A lifting servo lies on its side in a combat robot's nylon body and needs a mount that carries its 4.0 N·m stall torque. The datum is the shaft axis at the servo's output face. Four spacers end flush with that face, with M2.5 threads on a 48 × 10 mm pattern centred 10 mm behind the axis; a 13 mm boss stands 1.5 mm proud. The horn's hub starts 2.2 mm out from the face and a body wall 2.1 mm out. The deck has a slit 24 × 2.3 mm, centred over the shaft, from 3 to 18 mm above it. A flat cover closes the body 10.5 mm below the axis, from 20.5 mm ahead of it rearward. M2.5 inserts face downward, 8.4 mm below the axis: one 25 mm ahead and 6.4 mm toward the servo, one 23 mm behind and 8.3 mm away from it. Four a year, fitted from below.

Only 2.1 mm is free between the servo's face and the body wall, so the mount is a sheet 1.9 mm thick. The four servo holes are countersunk, because a proud head would hit that wall. The holes in the feet are countersunk too, as the cover lies only 0.2 mm under the rear foot.

Two feet, 8 mm wide, are bent from the same sheet to meet the inserts. They turn opposite ways, which keeps the plate from tipping to either side. They are 48 mm apart, so stall torque loads each by 4.0 / 0.048 = 83 N. Aluminium 5052 takes the bends, at an inside radius of 1.9 mm, without cracking; 6061-T6 would be a risk at that radius. Relief slots beside each foot keep the bend from tearing the edge.

A tab 23.2 mm wide rises into the deck's slit and steadies the top without another screw. The 13.2 mm hole clears the servo's boss, and an 18 × 8 mm window is cut behind it. The outline is laser cut flat, then bent and drilled.

The part in OpenSCAD (millimetres):

```openscad
// Servo plate.

$fn = 96;
eps = 0.01;

HALF_H = 15;
SLIT_LENGTH = 24;
FIT = 0.2;   // play a side in printed pockets that locate
ROOM = 0.5;  // and in those that only clear
COVER_T = 1.5;
FLOOR_Z = COVER_T - HALF_H;
SHEET = 1.9;  // thickness
SERVO_Y = -34;
SERVO_Z = -3;
SERVO_OFFSET = 10;
SERVO_BOSS_D = 13;
SERVO_HOLES = [for (a = [-1, 1], b = [-1, 1]) [SERVO_OFFSET + a * 24, b * 5]];
SERVO_PLATE_L = 56;
SERVO_PLATE_TOP = 6.5;
SERVO_TAB_TOP = 12;
SERVO_HOLE_D = 2.7;
SERVO_SINK_D = 5.6;
SERVO_WINDOW = [18, 8];
SERVO_WINDOW_AT = [19.5, 2];
SERVO_WINDOW_R = 3;
SERVO_PLATE_LOW = FLOOR_Z + FIT;
SERVO_TOE_TOP = -1;
FEET = [[-1, -59], [1, -11]];  // the servo plate's feet: the side that each is bent to, and its y
FOOT_W = 8;
FOOT_L = 10.2;
FOOT_SCREW_AT = 6.4;
FOOT_BEND_R = SHEET;
FOOT_RELIEF = 2;
FOOT_ROOT_Z = SERVO_PLATE_LOW + SHEET + FOOT_BEND_R;
CORNER_R = 1;

// Heights from the servo's axis
low = SERVO_PLATE_LOW - SERVO_Z;
root = FOOT_ROOT_Z - SERVO_Z;
toe = SERVO_TOE_TOP - SERVO_Z;
high = SERVO_PLATE_TOP - SERVO_Z;
top = SERVO_TAB_TOP - SERVO_Z;
relief = root + ROOM;

function xy(p) = [p[0], p[1]];
function towards(p, q) = (xy(q) - xy(p)) / norm(xy(q) - xy(p));

// The points of a square corner p between its neighbours, rounded to radius p[2]
function corner(before, p, after) =
    let (r = p[2], u = towards(p, before), v = towards(p, after), n = $fn / 4)
    r == 0 ? [xy(p)]
           : [for (i = [0:n]) xy(p) + r * (u * (1 - sin(90 * i / n)) + v * (1 - cos(90 * i / n)))];

// A polygon with square corners, each given as [x, y, radius]
module rounded_polygon(points) {
    n = len(points);
    polygon([for (i = [0:n - 1])
        each corner(points[(i + n - 1) % n], points[i], points[(i + 1) % n])]);
}

// x and y are the robot's y, which runs rearward, and its z, which runs up,
// from the servo's axis; the tab stands in the deck's slit.
module servo_plate_outline() {
    front = SERVO_OFFSET - SERVO_PLATE_L / 2;
    rear = SERVO_OFFSET + SERVO_PLATE_L / 2;
    tab = SLIT_LENGTH / 2 - 2 * FIT;
    a = FEET[0][1] - SERVO_Y - FOOT_W / 2;
    b = a + FOOT_W;
    c = FEET[1][1] - SERVO_Y - FOOT_W / 2;
    d = c + FOOT_W;
    r = CORNER_R;
    difference() {
        rounded_polygon([
            [a, root, 0], [b, root, 0], [b, relief, 0], [b + FOOT_RELIEF, relief, 0],
            [b + FOOT_RELIEF, low, r], [c - FOOT_RELIEF, low, r],
            [c - FOOT_RELIEF, relief, 0], [c, relief, 0], [c, root, 0],
            [d, root, 0], [d, relief, 0], [d + FOOT_RELIEF, relief, 0],
            [d + FOOT_RELIEF, low, r], [rear, low, r],
            [rear, high, r], [tab, high, r], [tab, top, r], [-tab, top, r],
            [-tab, high, r], [front, high, r], [front, toe, r], [a, toe, r]
        ]);
        circle(d = SERVO_BOSS_D + 0.2);
        translate(SERVO_WINDOW_AT)
            offset(r = SERVO_WINDOW_R)
                square(SERVO_WINDOW - 2 * [SERVO_WINDOW_R, SERVO_WINDOW_R], center = true);
    }
}

// Countersunk from z = 0, down through the sheet
module screw_hole() {
    translate([0, 0, -SHEET - eps])
        cylinder(d = SERVO_HOLE_D, h = SHEET + 2 * eps);
    translate([0, 0, -SERVO_SINK_D / 2])
        cylinder(r1 = 0, r2 = SERVO_SINK_D / 2 + eps, h = SERVO_SINK_D / 2 + eps);
}

// A foot bent towards +z, with its screw hole sunk in the underside
module foot() {
    difference() {
        rotate([90, 0, 90])
            linear_extrude(FOOT_W, center = true)
                rounded_polygon([
                    [relief, 0, 0],
                    [low, 0, FOOT_BEND_R + SHEET],
                    [low, SHEET + FOOT_L, 0],
                    [low + SHEET, SHEET + FOOT_L, 0],
                    [low + SHEET, SHEET, FOOT_BEND_R],
                    [relief, SHEET, 0]
                ]);
        translate([0, low, SHEET + FOOT_SCREW_AT])
            rotate([90, 0, 0])
                screw_hole();
    }
}

difference() {
    linear_extrude(SHEET) servo_plate_outline();
    for (p = SERVO_HOLES)
        translate([p[0], p[1], SHEET]) screw_hole();
}

// Two feet, bent opposite ways, take the screws into the body
for (f = FEET)
    translate([f[1] - SERVO_Y, 0, SHEET / 2])
        mirror([0, 0, f[0] < 0 ? 1 : 0])
            translate([0, 0, -SHEET / 2])
                foot();
```
